Design the layer of a servo's case that surrounds the motor and carries its heat outside. The motor may sit blocked with 0.7 W in its winding. 30,000 are needed a year, for a servo that must be cheap to build.

Datum: this layer's lower face, centre of the 23 x 12 mm body; x toward the lead.

- The cover below meets it at z = 0, the gear deck above at z = 9.8.
- Motor: round sides 10.0 across, axis at x = -5.5, from z = 0.65 to above the top face.
- Sensor: 7.8 wide, x = 1.8 to 9.6, round toward the lead, from z = 8.1 up.
- Circuit board: 8.2 wide, x = -9.9 to 9.5, round at the motor's end and with 1.25 bevels at the other; it must pass through from above.
- Deck's lip: 9.7 wide, reaching x = 10.35, with 2.7 bevels at its corners, 0.8 deep.
- Cover's tongues: four, 1.6 x 0.8, rising 0.55, at x = -3.8 and 6.2, y = ±4.75.
- Case screws: 1.2 across at ±10.2, ±4.7, right through.
- Lead's rubber sleeve: squeezed into an opening 4.1 wide that reaches z = 0.25 at the lead end.

Heat calls for metal close to the motor, and cost calls for little machining. Nearly everything here runs straight from bottom to top, so the part is an aluminium 6063 extrusion sawn to 9.8 mm. A casting would need draft, and so more metal to bore away round the can.

The inside is round at the motor's end and bored to 10.1 mm. That leaves 0.05 mm to the can's round sides and a wall of 0.95 mm to the outside air. A chamfer at the top of the bore leads the motor in. The program's extruded section is already 10.0 mm round here, which leaves 0.05 mm a side to bore, less than an extrusion strays. The die must make this end 9.5 mm round, so that the bore cleans up; the finished part stays the same. The other end is a 10 mm wide room with bevelled corners, which leave metal round the 1.3 mm screw holes. Board, sensor and lip all pass or fit there.

Milling adds what an extrusion can't have. A recess 15 x 10.4 mm and 0.75 mm deep takes the cover's tongues with 0.05 mm of play at the sides. A notch 0.25 mm high finishes the lead's opening. The four screw holes are drilled, as they are too small to extrude. Clear anodising protects the surface.

The part in build123d (millimetres):

```python
"""Middle case."""

from collections import namedtuple
from math import cos, radians, tan
from build123d import *

LENGTH, WIDTH, CORNER_R = 23.0, 12.0, 1.0
COVER_H = 3.2
SLEEVE_H = 9.8
SLEEVE_Z = COVER_H
WALL = 1.0
ROOM_CORNER = 2.8
LIP_T = 0.8
LIP_PLAY = 0.05
SCREW_PITCH_X, SCREW_PITCH_Y = 20.4, 9.4
SCREW_HOLE_D = 1.3
Gear = namedtuple("Gear", "teeth module shift width addendum backlash")
MOTOR_PINION, BOTTOM_WHEEL = Gear(10, 0.2, 0.4, 1.4, 0.95, 0), Gear(45, 0.2, -0.4, 0.6, 1, 0.03)
CENTRE_PINION, TOP_WHEEL = Gear(14, 0.2, 0.35, 1.85, 0.95, 0), Gear(43, 0.2, -0.35, 1.3, 1, 0.02)


def centres(pinion, wheel):
    return pinion.module * (pinion.teeth + wheel.teeth) / 2


OUTPUT_X = 5.7
PIN_X = OUTPUT_X - centres(CENTRE_PINION, TOP_WHEEL)
MOTOR_X = PIN_X - centres(MOTOR_PINION, BOTTOM_WHEEL)
MOTOR_BORE_D, BORE_CHAMFER = 10.1, 0.2
BOARD_Z = 2.8
BOARD_W = 8.2
TONGUE_X = 1.2
BOARD_PLAY = 0.25
RECESS, RECESS_DEPTH = (15.0, BOARD_W + 2 * (BOARD_PLAY + LIP_T + LIP_PLAY), 1.6), 0.75
WIRE_D = 1.0
WIRE_Z = BOARD_Z - WIRE_D / 2
NOTCH_W, NOTCH_H = 4.1, 2.3  # the case squeezes the relief's neck onto the cores, by a fifth of its rubber
ON_BASE = (Align.CENTER, Align.CENTER, Align.MIN)
HANGING = (Align.CENTER, Align.CENTER, Align.MAX)
SCREWS = [(sx * SCREW_PITCH_X / 2, sy * SCREW_PITCH_Y / 2) for sx in (-1, 1) for sy in (-1, 1)]


def room_outline(z, inset=0.0):
    """The inside of the case, with a bevel past each screw."""
    with BuildSketch(Plane.XY.offset(z)) as room:
        Rectangle(LENGTH - 2 * (WALL + inset), WIDTH - 2 * (WALL + inset))
        chamfer(room.vertices(), ROOM_CORNER - inset * 2 * tan(radians(22.5)) * cos(radians(45)))
        fillet(room.vertices(), 0.5)
    return room.sketch


def relief_notch(base_z):
    # The opening for the strain relief, in a layer that stands at base_z
    with BuildPart() as notch:
        with Locations((LENGTH / 2 - WALL, 0, WIRE_Z - base_z)):
            Box(2 * WALL, NOTCH_W, NOTCH_H)
    return notch.part


def sleeve_section():
    # The extruded section: round at the motor's end, to take the heat from the can's round sides
    with BuildSketch() as section:
        add(room_outline(0))
        with Locations((MOTOR_X, 0)):
            Rectangle(LENGTH, WIDTH, align=(Align.MAX, Align.CENTER), mode=Mode.SUBTRACT)
            Circle(WIDTH / 2 - WALL)
    with BuildSketch() as sleeve:
        RectangleRounded(LENGTH, WIDTH, CORNER_R)
        add(section.sketch, mode=Mode.SUBTRACT)
    return sleeve.sketch


with BuildPart() as sleeve:
    extrude(sleeve_section(), SLEEVE_H)
    with Locations((MOTOR_X, 0)):
        Cylinder(MOTOR_BORE_D / 2, SLEEVE_H, align=ON_BASE, mode=Mode.SUBTRACT)
    with Locations((MOTOR_X, 0, SLEEVE_H)):
        Cone(MOTOR_BORE_D / 2 - 1, MOTOR_BORE_D / 2 + BORE_CHAMFER, 1 + BORE_CHAMFER, align=HANGING, mode=Mode.SUBTRACT)
    with Locations(*SCREWS):
        Cylinder(SCREW_HOLE_D / 2, SLEEVE_H, align=ON_BASE, mode=Mode.SUBTRACT)
    add(relief_notch(SLEEVE_Z), mode=Mode.SUBTRACT)
    # Milled seat for the cover's tongues
    with BuildSketch():
        with Locations((TONGUE_X, 0)):
            RectangleRounded(*RECESS)
    extrude(amount=RECESS_DEPTH, mode=Mode.SUBTRACT)

result = sleeve.part
```
